Two parallel rails hold a flat X-ray detector under a frame on a robot arm. Design one rail; 24 are made a year. Distances run from its rear end, in mm.

- Above it stand two posts, 40 square, centred at 20 and 170, each with an M8 thread in its end.
- Below it hangs the detector, flat against the rail's underside, with M6 threads at 70 and 270. Its housing reaches from -64 to 404, and the rail must not show beyond its front edge.
- The detector weighs about 12 kg, shared by both rails, and is moved in every attitude.
- The posts are fitted first, the detector after them.
- Detector types will change, and with them the hole places.

Changing hole places and 24 pieces a year point to stock section. I saw the rail from 40 x 40 slotted profile in 6063-T6, 400 mm long, which ends just behind the detector's front edge.

All four screws cross the profile. Those for the posts enter from below and those for the detector from above, so each pair is reached in the order of assembly. A head on the outside would hold the detector off the rail. So the slot is opened to 14 mm at the M8 screws and 11 mm at the M6, and the heads bear on its floor, 13 mm below the surface. That leaves 27 mm from each head to the far face.

The detector's middle lies at 170, right under the second post, so little more than the front screw's share bends the rail.

The part in CadQuery (millimetres):

```python
"""High rail. It runs along z from its rear end at z = 0; y is up, so the posts stand on its +y face and the detector hangs from its -y face."""

import math
import cadquery as cq

CLEARANCE = {6: 6.6, 8: 9}
COUNTERBORE = {6: 11, 8: 14}


def polar(radius, angle, about=(0, 0)):
    return about[0] + radius * math.cos(math.radians(angle)), about[1] + radius * math.sin(math.radians(angle))


ADAPTER_T = 15
PROFILE, SLOT_FLOOR, SLOT_LIP = 40, 12.5, 4.3  # 40 x 40 profile, slot 8
RAIL_L = 400
POST_STEP = 150
HIGH_PANEL_X = 185
PANEL_SCREW_X = 100


def turn(points, k):
    """Points turned by k quarters about the origin."""
    c, s = [(1, 0), (0, 1), (-1, 0), (0, -1)][k]
    return [(c * x - s * y, s * x + c * y) for x, y in points]


def profile_section():
    """The outline of the slotted profile, and its hollows."""
    half, floor, lip = PROFILE / 2, PROFILE / 2 - SLOT_FLOOR, PROFILE / 2 - SLOT_LIP
    slot = [(half, -4.1), (lip, -4.1), (lip, -10), (13, -10), (floor, -4.6), (floor, 4.6), (13, 10), (lip, 10), (lip, 4.1), (half, 4.1)]
    corner = [polar(4, a, (half - 4, half - 4)) for a in (0, 30, 60, 90)]
    hollow = [(12.5, 12.5), (17.5, 12.5), (17.5, 16.5), (16.5, 17.5), (12.5, 17.5)]
    return [p for k in range(4) for p in turn(slot + corner, k)], [turn(hollow, k) for k in range(4)]


def bare_profile(length):
    outline, hollows = profile_section()
    section = cq.Workplane("XY").polyline(outline).close()
    for hollow in hollows:
        section = section.polyline(hollow).close()
    return section.moveTo(0, 0).circle(3.4).extrude(length)


def cross_screws(side, places, size):
    """Screws that cross a profile, with their heads on the floor of a slot; side: 1 for heads on +y, -1 for -y."""
    seat = cq.Workplane("XZ", origin=(0, side * (PROFILE / 2 - SLOT_FLOOR - 0.5), 0)).pushPoints([(0, z) for z in places])
    shanks = seat.circle(CLEARANCE[size] / 2).extrude(side * (PROFILE - SLOT_FLOOR + 1))
    heads = (
        cq.Workplane("XZ", origin=(0, side * (PROFILE / 2 - SLOT_FLOOR - 0.5), 0))
        .pushPoints([(0, z) for z in places])
        .circle(COUNTERBORE[size] / 2)
        .extrude(-side * (SLOT_FLOOR + 1.5))
    )
    return shanks.union(heads)


post_screws = cross_screws(-1, [PROFILE / 2, PROFILE / 2 + POST_STEP], 8)
panel_screws = cross_screws(1, [HIGH_PANEL_X - ADAPTER_T + s * PANEL_SCREW_X for s in (-1, 1)], 6)

result = bare_profile(RAIL_L).cut(post_screws).cut(panel_screws)
```
